- Closes the front of a ball screw's bearing housing and holds the bearings in.
- The housing's end is 130 mm square, with a 62 mm bore. The bearings' outer ring, 62 mm across, lies 3 mm below the end face and must be clamped without play.
- The inner ring is 45 mm across and turns.
- The 40 mm screw passes through the middle at up to 540 rpm. A 40 x 52 x 7 mm lip seal keeps grease in and dust out.
- When the screw pulls, the cap takes the whole force: 16 kN at peak.
- 60 a year.

The cap must press on the bearing and not on the housing. Its spigot therefore reaches 3 mm into the bore, while the flange's face is set back 0.6 mm. That gap stays open when the screws are tight.

The spigot is a ring from 54 to 61.9 mm. Its chamfers leave a face from 54.6 to 60.9 mm. This touches only the outer ring, and 16 kN on it gives about 28 MPa. Four M8 screws on an 84 mm circle take 4 kN each. The flange is 104 mm across to hold their heads, and its outer face is 12 mm from the housing.

The seal sits in a 52 mm seat behind a 3 mm lip, whose 42 mm bore clears the screw by 1 mm all round. The seal cannot run on ball grooves, so the screw must be plain and smooth there, and its thread must start outside the cap. The cap is turned from C45, with spigot and seal seat in one chucking, so that the seal runs true to the bearing.

CAD program (build123d, mm):

```python
"""Thrust cap."""

from math import cos, radians, sin
from build123d import *

THRUST_D = 62
CAP_SPIGOT = 3
THRUST_CAP_T = 12
THRUST_PCD = 84
CLEARANCE = {5: 5.5, 6: 6.6, 8: 9, 10: 11, 12: 13.5, 16: 17.5}


def polar(r, angle):
    return r * cos(radians(angle)), r * sin(radians(angle))


def circle(pcd, count, first=0):
    return [polar(pcd / 2, first + k * 360 / count) for k in range(count)]


def outline(points, plane=Plane.XY):
    """A closed sketch through corners (x, y) or (x, y, fillet radius)."""
    with BuildSketch(plane) as sketch:
        Polygon(*[p[:2] for p in points], align=None)
        for x, y, radius in [p for p in points if len(p) == 3]:
            fillet(sketch.vertices().sort_by_distance((x, y, 0))[0], radius)
    return sketch.sketch


def chamfered(profile):
    """The corners of a turned profile, given as (diameter, z) or (diameter, z, chamfer), as (r, z)."""
    line = [Vector(p[0] / 2, p[1]) for p in profile]
    points = []
    for k, p in enumerate(line):
        if len(profile[k]) == 3:
            points += [p + (q - p).normalized() * profile[k][2] for q in (line[k - 1], line[(k + 1) % len(line)])]
        else:
            points.append(p)
    return [(p.X, p.Y) for p in points]


def turned(profile):
    revolve(outline(chamfered(profile), Plane.XZ), Axis.Z)


def holes(d, places=((0, 0),)):
    with Locations(*places):
        Hole(d / 2)


THRUST_SCREWS = circle(THRUST_PCD, 4, 45)
CAP_GAP = 0.6  # the cap presses the bearings, not the housing
THRUST_CAP = [(54, -CAP_SPIGOT, 0.3), (THRUST_D - 0.1, -CAP_SPIGOT, 0.5), (THRUST_D - 0.1, CAP_GAP), (104, CAP_GAP, 0.5),
              (104, THRUST_CAP_T, 1), (42, THRUST_CAP_T, 0.5), (42, 9), (52, 9), (52, 1), (54, 0)]

with BuildPart() as cap:
    turned(THRUST_CAP)
    holes(CLEARANCE[8], THRUST_SCREWS)

result = cap.part
```
